Twelve a year are needed, one per machine, of the fixed base for a hand-driven lift that raises a substrate heater 20 mm in an ultra-high vacuum chamber baked at 150 °C. It seals on an upward CF100 port (ISO 3669, copper gasket, 16 tapped M8 holes on Ø130.3 mm), and 20 mm above the port's face it carries, vacuum-tight, a bellows of Ø39 mm inside and Ø59 mm outside, through which a Ø34.9 mm tube moves. On that upper plane, at 47 mm radius, stand a lift screw's gearbox at 0°, midway between two port holes, with two M4 screws 17 mm either side, tangentially, reaching 7 mm down, and at ±120° two guide rods with Ø19.05 mm feet, Ø9.98 × 3 mm pilots and M8 studs reaching 11 mm down; the lift presses on the gearbox with 250 N, 191 N from air pressure and the rest weight.

This base is both a vacuum seal and the foundation of the lift, so I make it one solid CF100 flange, Ø152 × 20 mm, turned from 304L. The low carbon content suits the bellows weld, and the knife edge bites the copper gasket.

The Ø39 mm bore matches the bellows and leaves 2 mm round the moving tube. A groove 2 mm deep, from Ø59 to Ø67 mm, frees the rim of the bellows' seat, so the weld joins two exposed edges and loses less heat to the thick flange.

The load acts about 47 mm from the screw, so the rods take 250 × 0.047 = 11.8 N·m, or 5.9 N·m each. Each rod seat has a Ø10 mm register, because a thread alone would not place the rod, and an M8 thread to hold its foot down. The seats are 13 mm deep and stay blind: 5.8 mm of metal remains above the recessed vacuum face.

The lift's load presses the gearbox down, so two blind M4 holes, 9 mm deep, are enough to hold it.

Without these two holes and those for the port's 16 screws, the flange could be neither fitted with the gearbox nor sealed to the port. The M4 holes are drilled from the upper plane at x = 47 mm, y = ±17 mm. The port's screws pass through 16 holes of Ø8.4 mm on Ø130.3 mm, 22.5° apart with the first at 11.25°, so the gearbox at 0° stands midway between two of them.

The part in FreeCAD (millimetres):

```python
"""Heater base flange."""

import math
import FreeCAD as App
import Part
from FreeCAD import Vector

# ISO 3669 knife-edge flange, size 100
FLANGE_D = 152
THICK = 20
RECESS = 120.6
KNIFE = 115.3
KNIFE_TIP = 0.65
KNIFE_FLOOR = 1.2
KNIFE_ANGLE = 20
KNIFE_ROOT = 0.4
BOLTS = 16
BOLT_HOLE = 8.4
BOLT_CIRCLE = 130.3
WELD_RELIEF = (4, 2)  # width and depth of the groove that leaves a lip for a bellows' weld
EDGE = 0.5
STUD_L = 8
PILOT_L = 3
STUD_D = 8
PILOT_D = 10
BELLOWS_D = (39, 59)
RODS = (-120, 120)
LIFT_R = 47
ROD_SEAT_L = PILOT_L + STUD_L + 2
GEARBOX_SCREW_D = 4
GEARBOX_SCREW_L = 9  # depth of the tapped holes
GEARBOX_SCREW_YS = (-17, 17)


def polar(radius, *angles):
    return [(radius * math.cos(math.radians(a)), radius * math.sin(math.radians(a))) for a in angles]


def boss(d, z0, z1, x=0, y=0):
    return Part.makeCylinder(d / 2, z1 - z0, Vector(x, y, z0))


def outline(*points):
    return Part.makePolygon([Vector(r, 0, z) for r, z in points])


def turned(profile):
    """A closed profile of (radius, z), revolved about z."""
    return Part.Face(profile).revolve(Vector(0, 0, 0), Vector(0, 0, 1), 360)


def weld_relief(bellows_d, top):
    """The groove round a bellows' seat."""
    width, depth = WELD_RELIEF
    return boss(bellows_d + 2 * width, top - depth, top).cut(boss(bellows_d, top - depth, top))


def knife_edge():
    """The recess and knife of a CF face on z = 0, with the metal above it."""
    slope = math.radians(KNIFE_ANGLE)
    rise = (RECESS - KNIFE) / 2 * math.tan(slope)
    # the root's arc is tangent to the recess wall and to the knife's slope
    tangent = KNIFE_ROOT / math.tan((math.pi / 2 - slope) / 2)
    r = RECESS / 2 - KNIFE_ROOT
    z = KNIFE_TIP + rise - tangent
    middle = (math.pi / 2 + slope) / 2
    start = (RECESS / 2, z)
    end = (r + KNIFE_ROOT * math.sin(slope * -1), z + KNIFE_ROOT * math.cos(slope))
    root = Part.Arc(Vector(start[0], 0, start[1]),
                    Vector(r + KNIFE_ROOT * math.cos(middle), 0, z + KNIFE_ROOT * math.sin(middle)),
                    Vector(end[0], 0, end[1])).toShape()
    sides = outline(end, (KNIFE / 2, KNIFE_TIP), (KNIFE / 2 - 0.3, KNIFE_FLOOR),
                    (0, KNIFE_FLOOR), (0, 0), (RECESS / 2, 0), start)
    return turned(Part.Wire(sides.Edges + [root]))


def chamfered_disc(d, z0, z1):
    return turned(outline((0, z0), (d / 2 - EDGE, z0), (d / 2, z0 + EDGE),
                          (d / 2, z1 - EDGE), (d / 2 - EDGE, z1), (0, z1), (0, z0)))


def rod_seats(spots, top, depth):
    """Tapped holes with the register of a guide rod."""
    seats = []
    for x, y in spots:
        seats.append(boss(PILOT_D, top - PILOT_L - EDGE, top, x, y))
        seats.append(boss(STUD_D, top - depth, top, x, y))
    return seats


top = THICK
part = chamfered_disc(FLANGE_D, 0, top)
part = part.cut(knife_edge())
part = part.cut(boss(BELLOWS_D[0], 0, top))
part = part.cut(weld_relief(BELLOWS_D[1], top))
for seat in rod_seats(polar(LIFT_R, *RODS), top, ROD_SEAT_L):
    part = part.cut(seat)
for x, y in polar(BOLT_CIRCLE / 2, *[(k + 0.5) * 360 / BOLTS for k in range(BOLTS)]):  # for the port's M8 screws
    part = part.cut(boss(BOLT_HOLE, 0, top, x, y))
for y in GEARBOX_SCREW_YS:  # M4, for the gearbox
    part = part.cut(boss(GEARBOX_SCREW_D, top - GEARBOX_SCREW_L, top, LIFT_R, y))

result = part.removeSplitter()
Part.show(result)
```
